Two ribs a year are needed to brace the weapon motor's upright on a combat robot. When the spinning shell drops back on the motor, each rib takes half of 950 N, straight down, at 125.6 mm from the shaft.

Distances run forward from the shaft axis, heights from the floor plate. The upright's back face is at 86; it is 3.18 thick, with a slot 8.3 high and 3.48 wide centred 34.4 up. The floor is flat, except for a ring 3.18 thick round the shaft that ends at 43.5. The rib stands 15.5 off the centreline. 10-24 screws come up through the floor at 33.5 and 62, and their tips end 9.1 up. The shaft's head fills the first 24.7. Spinning parts pass 61 up. The motor bracket must unscrew from the floor as one unit. Indoors, with grit.

The rib turns a bending load on a thin upright into a load in its own plane, where flat plate is stiff. About the upright's front face each rib takes 17.3 N m. With 50 mm of height at the upright and 3.18 of thickness, that is only 13 MPa, so mild steel is ample.

It is laser cut. A tab 8 high and 3 long locates it in the upright for welding. From there the top edge slopes down to 16 up at the tail. The tail starts 25 from the shaft and steps up on to the ring, so the rear screw clamps rib, ring and floor together.

To stay removable, it holds square nuts in T-slots instead of being welded down. The slots end 10.5 up, 1.4 beyond the screws' tips. Above the front slot 28 mm of plate remains, which sees about 17 MPa.

CAD program (build123d, mm):

```python
"""Motor gusset. x is the distance from the shaft; y = 0 is the deck. The tail steps up on to the reinforcing ring."""

from build123d import *

THIN = 3.18
PLAY = 0.3
UNC10_CLEAR = 5.2
SQUARE_NUT_W, SQUARE_NUT_H = 9.53, 3.18
PEG_H = 3
TRACK_Z = 58.4
FACING_T = 3
CONTACT_Z = TRACK_Z - FACING_T
MOTOR_D = 42
MOTOR_X = 89.2
MOTOR_Z = CONTACT_Z - MOTOR_D / 2
GUSSET_H = 50
GUSSET_TOP = 5
GUSSET_TAB = 8
GUSSET_TAIL_X, GUSSET_TAIL_H, GUSSET_STEP_X = 25, 16, 44
GUSSET_SLOTS = ((33.5, THIN, 2.6), (62, 0, 3.4))  # x, height of the foot, and of the nut above it
DRIVE_SLOT_H = 10.5
FOOT = (Align.CENTER, Align.MIN)


def t_slot(nut_depth, depth):
    """The outline of the slot for a 10-24 screw and its square nut, from the edge at y = 0 toward +y."""
    with BuildSketch() as slot:
        Rectangle(UNC10_CLEAR, depth, align=FOOT)
        with Locations((0, nut_depth)):
            Rectangle(SQUARE_NUT_W + PLAY, SQUARE_NUT_H + PLAY, align=FOOT)
    return slot.sketch


back = MOTOR_X - THIN
slots = [Pos(x, foot) * t_slot(nut, DRIVE_SLOT_H - foot) for x, foot, nut in GUSSET_SLOTS]
with BuildPart() as gusset:
    with BuildSketch():
        Polygon((GUSSET_TAIL_X, THIN), (GUSSET_STEP_X, THIN), (GUSSET_STEP_X + THIN, 0), (back, 0), (back, GUSSET_H), (back - GUSSET_TOP, GUSSET_H), (GUSSET_TAIL_X, GUSSET_TAIL_H), align=None)
        with Locations((back, MOTOR_Z)):
            Rectangle(PEG_H, GUSSET_TAB, align=(Align.MIN, Align.CENTER))
        add(slots, mode=Mode.SUBTRACT)
    extrude(amount=THIN)

result = gusset.part
```
